Design the floor that closes the lower port of a stacked transceiver cage, 300,000 a year, and carries the sliding module and an EMI spring clipped over its 0.25 mm front edge. It fits from below onto a shell 19.15 mm wide outside, whose walls each carry four lances, 1.9 wide, rising from 2.0 to 3.1 above the cage's underside and leaning out 0.5 at the top, centred 9.6, 26.1, 35.2 and 44.3 behind the mouth. Earth-pin shoulders 2.8 wide come down in the walls' planes at 12.4, 21.5, 30.6 and 39.7 on the left, seen from the mouth, and 15.4, 24.5, 33.6 and 42.7 on the right; the board lies 0.25 below the underside, the module stops 47.8 behind the mouth, and a flange is welded on within the first 5.4 mm.

Nothing here works as a spring in service, so nickel silver 0.25 mm thick is enough, stamped in a progressive die.

The floor runs 48.6 mm back, just past the module's stop. Its sides turn up outside the shell's walls as a low rim, 1.5 mm high, with four ears a side rising to 4.6 mm. Each ear has a window 2.2 x 1.45 mm. Pushed up from below, the ears ride over the leaning lances until the windows snap over them. A lance's upper end then stands under the window's top edge, so the plate can drop by only about 0.2 mm. Snap force and any set in the ears need a trial fit.

Notches 2.9 mm wide through the bends let the pin shoulders pass. The first 7.3 mm has no rim: it is flat and the full 19.15 mm wide, which leaves the nose plain for the flange and the spring.

The model, in FreeCAD:

```python
"""Bottom plate."""

import FreeCAD as App
import Part
from FreeCAD import Vector

PORT_W = 18.65
T, R = 0.25, 0.25  # sheet, inside radius
BEND = R + T
PLAY = 0.05
SLIT = 0.3
SIDES = (-1, 1)
W = PORT_W + 2 * T
WALL_Y = (W - T) / 2
VENT_PITCH = 9.1
PIN_X, PIN_PITCH, LAST_PIN_X, PIN_SHIFT = -12.4, VENT_PITCH, -50.4, 3  # the far row is set back
PINS = {side: [PIN_X - k * PIN_PITCH - PIN_SHIFT * (side > 0) for k in range(4)] + [LAST_PIN_X] for side in SIDES}
SHOULDER_W = 2.8
EARS, EAR_W, EAR_Z = (-9.6, -26.1, -35.2, -44.3), 4, 4.6
PLATE_END, RIM_X, RIM_Z = -48.6, (EARS[-1] - EAR_W / 2, EARS[0] + EAR_W / 2), 1.5
LANCE_W = 1.9
LANCE_L = 1.2
LANCE_Z = 2


def block(x, y, length, width, bottom, top):
    """A box centred on x and y, between two heights."""
    return Part.makeBox(length, width, top - bottom, Vector(x - length / 2, y - width / 2, bottom))


def patch(u, width):
    """A flat piece of sheet between two limits in x, and width wide about the x axis."""
    return block(sum(u) / 2, 0, u[1] - u[0], width, 0, T)


def trough(half, bottom, r):
    """A block along the rim, up to the ears' tips, with its two lower edges rounded."""
    body = block(sum(RIM_X) / 2, 0, RIM_X[1] - RIM_X[0], 2 * half, bottom, EAR_Z)
    edges = [
        e
        for e in body.Edges
        if abs(e.CenterOfMass.z - bottom) < 1e-5 and abs(abs(e.CenterOfMass.y) - half) < 1e-5
    ]
    return body.makeFillet(r, edges)


def ear(x):
    """A block across the plate, with its two upper corners rounded."""
    body = block(x, 0, EAR_W, 2 * W, 0, EAR_Z)
    edges = [e for e in body.Edges if abs(e.CenterOfMass.z - EAR_Z) < 1e-5 and abs(e.CenterOfMass.y) < 1e-5]
    return body.makeFillet(BEND, edges)


y = WALL_Y + T + PLAY / 2
channel = trough(y + T / 2, 0, BEND).cut(trough(y - T / 2, T, R))

window = (LANCE_Z - SLIT / 2, LANCE_Z + LANCE_L + 2 * PLAY)
rim = block(sum(RIM_X) / 2, 0, RIM_X[1] - RIM_X[0], 2 * W, 0, RIM_Z)
rim = rim.multiFuse([ear(x) for x in EARS]).removeSplitter()
windows = [block(x, 0, LANCE_W + SLIT, 4 * W, *window) for x in EARS]

# the shell's pins pass through the bends
pin_y = (PORT_W / 2 - SLIT, W)
pins = [
    block(x, side * sum(pin_y) / 2, SHOULDER_W + 2 * PLAY, pin_y[1] - pin_y[0], 0, BEND)
    for side in SIDES
    for x in PINS[side]
]

plate = channel.common(rim.cut(windows)).multiFuse(
    [
        patch((PLATE_END, 0), PORT_W - 2 * SLIT),
        patch((RIM_X[1] + SLIT, 0), W),
        patch((PLATE_END, RIM_X[0] - SLIT), W),
    ]
)
result = plate.removeSplitter().cut(pins).removeSplitter()
Part.show(result)
```
